A camera mount grips a monitor between a fixed pad and this hand-turned piece, which runs in a plastic jaw 6.5 mm thick. The jaw's right-hand thread has a 2.5 mm pitch, a 12.4 mm bore and a 14.6 mm outer diameter, and the fixed pad's face lies 24 mm from the jaw's inner face. Monitors are 6 to 23 mm thick, a 1 mm rubber disc goes on the pressing end and must pass the bore, fingers apply up to 0.4 N m for a force of up to 90 N, the setting must hold by itself, and 200 are made a year with no tooling.

For a 6 mm monitor the disc must stand 18 mm out of the jaw. Add the jaw's 6.5 mm and take off the disc's 1 mm, and the thread must be 23.5 mm long; I make it 25.

I print it in PETG, knob down, in fine layers. The thread is 14 mm across and 1.1 mm deep, which leaves 0.3 mm of radial play in the jaw. Its flanks slope 0.9 mm along the axis for 1.1 mm outward, so they print without support. The lead angle is about 3.5°, well under the friction angle, so the screw stays where it is set.

The end is chamfered to a flat 11 mm face, which passes the 12.4 mm bore with its disc and starts easily. The knob is 18 mm across and 5 mm high, with 26 small flutes for grip: 0.4 N m is 44 N at its rim. It is wider than the thread, so it stops against the jaw.

CAD program (build123d, mm):

```python
"""Thumbscrew."""

import math
from build123d import *

LEAD_IN = 0.4
THREAD_D, THREAD_PITCH, THREAD_DEPTH = 14, 2.5, 1.1
THREAD_CREST, THREAD_ROOT = 0.25, 0.45  # flats
TIP_D = 11
THUMB_L = 25
KNOB_D, KNOB_RIBS, KNOB_FLUTE_D = 18, 26, 1
KNOB_H = 5
BELOW = (Align.CENTER, Align.CENTER, Align.MAX)
ABOVE = (Align.CENTER, Align.CENTER, Align.MIN)


def thread_coil(radius, flat, depth, turns):
    """Turns of a right-hand band whose section is `flat` wide at that radius, and widens with the thread's flanks over depth (negative: inward)."""
    flank = (THREAD_PITCH - THREAD_CREST - THREAD_ROOT) / 2 * abs(depth) / THREAD_DEPTH
    with BuildPart(mode=Mode.PRIVATE) as turn:
        with BuildSketch(Plane.XZ):
            Polygon((radius, -flat / 2), (radius + depth, -flat / 2 - flank), (radius + depth, flat / 2 + flank), (radius, flat / 2), align=None)
        sweep(path=Edge.make_helix(THREAD_PITCH, THREAD_PITCH, radius), is_frenet=True)
    return [Pos(0, 0, k * THREAD_PITCH) * turn.part for k in turns]


radius = THREAD_D / 2
with BuildPart() as screw:
    Cylinder(radius, THUMB_L, align=ABOVE, rotation=(0, 0, 90))
    chamfer(screw.edges().sort_by(Axis.Z)[-1], radius - TIP_D / 2)
    for groove in thread_coil(radius - THREAD_DEPTH, THREAD_ROOT, THREAD_DEPTH + 0.05, range(-1, math.ceil(THUMB_L / THREAD_PITCH) + 1)):
        add(groove, mode=Mode.SUBTRACT)
    with BuildPart() as knob:
        Cylinder(KNOB_D / 2, KNOB_H, align=BELOW)
        chamfer(knob.edges().filter_by(GeomType.CIRCLE), LEAD_IN)
        with PolarLocations(KNOB_D / 2, KNOB_RIBS, start_angle=180 / KNOB_RIBS):
            Cylinder(KNOB_FLUTE_D / 2, KNOB_H, align=BELOW, mode=Mode.SUBTRACT)

result = screw.part
```
